We need the inboard side plate of a track frame for a small demolition robot, 300 a year. It alone carries the track's hub motor. Datum is the sprocket axis, x forward, z up.

- Hub motor: 120 mm body through the plate, six M10 on a 155 mm circle, first at 30°.
- Chassis: M12 bolts at (133, 13), (278, -22), (278, 48), (498, -22), (498, 48), (623, 43).
- Roller shafts: M10 at x = 233, 418, 603, z = -72.
- Idler fork: a bar 59.4 high, centred on z = 0, enters from the front. Its end slides back to x = 646.
- Tension ram: its hose fitting passes at (588, 0) and needs 24 mm.
- A roof plate is welded to the outboard face at z = 73 to 79.

The belt runs round it, its inside 112 mm above and below the axis. Belt pull reaches 26 kN forward, 57 mm outboard of the plate's outboard face. Expect stones and mud.

The belt pulls beside the plate, so it bends the tail sideways, and that sets the thickness. In 15.88 mm plate the lever to mid-thickness is 65 mm and the moment 1.69 kNm. The weakest section is 186 mm high less two 11 mm motor holes. It sees 245 MPa in bending and 10 in tension, against 355 for S355. The next plate down, 12.7 mm, would see about 374 in bending alone and yield.

It is one flat laser-cut piece, 881 mm long, with every hole cut in the same setting. The tail is symmetrical about the motor, 93 mm up and down, with 88 mm corners that follow the belt round. That leaves 19 mm to the belt's inside above and below.

The front is slotted 60 mm high for the fork, with 0.6 mm of play, and the slot ends where the recoil does. The top edge forward of the tail stands 6 mm above the roof plate, as a land for the weld.

The part in CadQuery (millimetres):

```python
"""Inner rail. Here x runs toward the rear and y up, and the sprocket axis is at (398, 147)."""

import math
import cadquery as cq

T16 = 15.88
CLEAR = {3: 3.4, 4: 4.5, 5: 5.5, 6: 6.6, 8: 9, 10: 11, 12: 13.5, 16: 17.5}


def polar(r, angle, about=(0, 0)):
    return about[0] + r * math.cos(math.radians(angle)), about[1] + r * math.sin(math.radians(angle))


def ring_of(count, d, first=0):
    return [polar(d / 2, first + k * 360 / count) for k in range(count)]


def grid(xs, ys):
    return [(x, y) for x in xs for y in ys]


AXLE_Z = 147
BELT_INSIDE = 112
SPROCKET_X = 398
INNER_RAIL = T16  # its tail alone carries the hub motor against the belt's pull
FRAME_FRONT, FRAME_REAR, FRAME_LOW, FRAME_HIGH = -388, 225, 54, 232
ROLLER_D, ROLLER_XS = 80, (-205, -20, 165)
ROLLER_Z = AXLE_Z - BELT_INSIDE + ROLLER_D / 2
TRACK_BOLTS, RAM_PORT = [(-225, 190), (-100, 125), (-100, 195), (120, 125), (120, 195), (265, 160)], (-190, 147)
YOKE_X = -306
FORK_HEIGHT = 60
IDLER_TRAVEL = 28
MOTOR_BOLTS = ring_of(6, 155, 30)
MOTOR_TAIL = 120


def rounded(corners, t):
    """A flat piece; a corner (x, y, r) is rounded with that radius."""
    body = cq.Workplane("XY").polyline([c[:2] for c in corners]).close().extrude(t)
    for corner in corners:
        if len(corner) > 2:
            x, y, radius = corner
            body = body.edges(cq.selectors.NearestToPointSelector((x, y, t / 2))).fillet(radius)
    return body


def moved(points, x, y):
    return [(p[0] + x, p[1] + y) for p in points]


def rail_blank(rear, t):
    """A rail, with the slot that guides the idler's fork."""
    low, high, end = AXLE_Z - FORK_HEIGHT / 2, AXLE_Z + FORK_HEIGHT / 2, YOKE_X + T16 + 14 + IDLER_TRAVEL
    return rounded([(FRAME_FRONT + 30, FRAME_LOW, 20), *rear, (FRAME_FRONT + 25, FRAME_HIGH, 20), (FRAME_FRONT, high, 4), (end, high), (end, low), (FRAME_FRONT, low, 4)], t)


rear = [(SPROCKET_X + 95, FRAME_LOW, 88), (SPROCKET_X + 95, FRAME_HIGH + 8, 88), (FRAME_REAR, FRAME_HIGH + 8, 20), (FRAME_REAR - 30, FRAME_HIGH, 20)]

result = (
    rail_blank(rear, INNER_RAIL)
    .faces(">Z")
    .workplane(origin=(0, 0, 0))
    .pushPoints(grid(ROLLER_XS, [ROLLER_Z]) + moved(MOTOR_BOLTS, SPROCKET_X, AXLE_Z))
    .hole(CLEAR[10])
    .pushPoints(TRACK_BOLTS)
    .hole(CLEAR[12])
    .pushPoints([(SPROCKET_X, AXLE_Z)])
    .hole(MOTOR_TAIL + 0.4)
    .pushPoints([RAM_PORT])
    .hole(24)
)
```
